On a pallet stacker, the right end of the lifting carriage holds two rollers that run in the mast channel. Datum: mast front y = 0, fork top z = 0, truck midline x = 0.

- Roller axes: y 54, at z -19 and z +274.4. Each roller presses forwards or backwards with up to 11.5 kN, 22 mm outside this part's outer face.
- Each roller has a spigot of 45 diameter and 11.5 long, with a collar behind it. The spigot must bear on its end, on none to eight 0.76 mm shims. An M12 screw holds it from inside, and a 6 mm dowel 15 above the axis stops it turning.
- The carriage's cross plate and heel plate meet the inner face at x 347.8, between y 86 and y 121, from z -56 upwards.
- The mast channel's flanges start at x 373.7.
- The part travels past a fixed plate that reaches back to y 7.9.
- 150 a year, indoors.

The rollers' couple has to pass from two seats into the welded carriage, so I use one flat S355 plate, 15.88 mm thick, laser cut and then bored.

It is 112 mm deep, from y 12 to y 124. That clears the fixed plate by 4 mm and covers the edges of both carriage plates. Its height of 359 mm takes in both seats. The outer face stands 10 mm inside the mast's flanges.

The seats are bored to 45 mm and 11 mm deep. With no shims the roller's collar still stands 0.5 mm off the plate, so the spigot always bears on its end. With eight shims it still sits 4.9 mm deep. The same 4.9 mm of plate remains under the seat for the M12 screw, in a 13.5 mm hole. A 0.5 mm chamfer leads the spigot in, and the dowel holes are reamed through. Three corners have R12; the upper front one is cut by 15 mm.

The part in build123d (millimetres):

```python
"""Side plate right.

z = 0 is the floor, with the fork top drawn at z 805; x and y are the brief's.
"""

from functools import cache
from math import hypot
from build123d import *

T16 = 15.88
CLEAR = {3: 3.4, 4: 4.5, 5: 5.5, 6: 6.6, 8: 9, 10: 11, 12: 13.5}  # clearance holes for screws
BASE = (Align.CENTER, Align.CENTER, Align.MIN)
CUT = Mode.SUBTRACT
RAIL_X = 415
RAIL_DEEP = 107.95
RAIL_WALL = 14.287
RAIL_MID = RAIL_DEEP / 2
FORK_H = 56
FORK_TOP = 805
FORK_LOW, FORK_HIGH = 90, 1610  # fork top at the two stops; the limit switch ends the lift at 1,600
LIFT = (FORK_LOW - FORK_TOP, FORK_HIGH - FORK_TOP)


def corners(sketch, points):
    return [v for v in sketch.vertices() if any(hypot(v.X - x, v.Y - y) < 1e-4 for x, y in points)]


def at(point, way=(0, 0, 1), across=None):
    """A place whose z axis points that way."""
    return Location(Plane(point, x_dir=across, z_dir=way))


def rounds(d, length, points, way=(0, 0, 1), mode=Mode.ADD):
    """Round bosses, or with mode=CUT holes, that start at the points."""
    with Locations(*[at(p, way) for p in points]):
        Cylinder(d / 2, length, align=BASE, mode=mode)


RIGHT = (1, 0, 0)
STOP_Z = 1936
STOP_D = 25
MAST_ROLLER_D = 78.3
MAST_ROLLER_H = 36.5
STUB_D = 45
STUB_DEEP = 11
STUB_PIN_AT = 15
STUB_PIN_D = 6
FACE_X = RAIL_X - RAIL_WALL - MAST_ROLLER_H - T16 - 0.5
CARRIAGE_LOW = FORK_TOP - FORK_H
SIDE_Y, SIDE_TOP, SIDE_CORNER, LEAD_IN = (12, 124), 1108, 15, 0.5
MAST_ROLLER_Z = (786, STOP_Z - STOP_D / 2 - MAST_ROLLER_D / 2 - LIFT[1])


@cache
def make_side_plate_right():
    (y0, y1), seats = SIDE_Y, [at((FACE_X + T16, RAIL_MID, z), RIGHT) for z in MAST_ROLLER_Z]
    rounded = [(y0, CARRIAGE_LOW), (y1, CARRIAGE_LOW), (y1, SIDE_TOP)]
    with BuildPart() as plate:
        with BuildSketch(Plane.YZ.offset(FACE_X)) as flat:
            Polygon(*rounded, (y0 + SIDE_CORNER, SIDE_TOP), (y0, SIDE_TOP - SIDE_CORNER), align=None)  # the corner is cut like the left side plate's, which trips the lift's limit switch
            fillet(corners(flat, rounded), 12)
        extrude(amount=T16)
        with Locations(*seats):
            CounterBoreHole(CLEAR[12] / 2, STUB_D / 2, STUB_DEEP, T16)
        chamfer(plate.edges().filter_by(GeomType.CIRCLE).filter_by(lambda e: abs(e.radius - STUB_D / 2) < 0.01).group_by(Axis.X)[-1], LEAD_IN)
        rounds(STUB_PIN_D, T16, [(FACE_X, RAIL_MID, z + STUB_PIN_AT) for z in MAST_ROLLER_Z], RIGHT, CUT)
    return plate.part


result = make_side_plate_right()
```
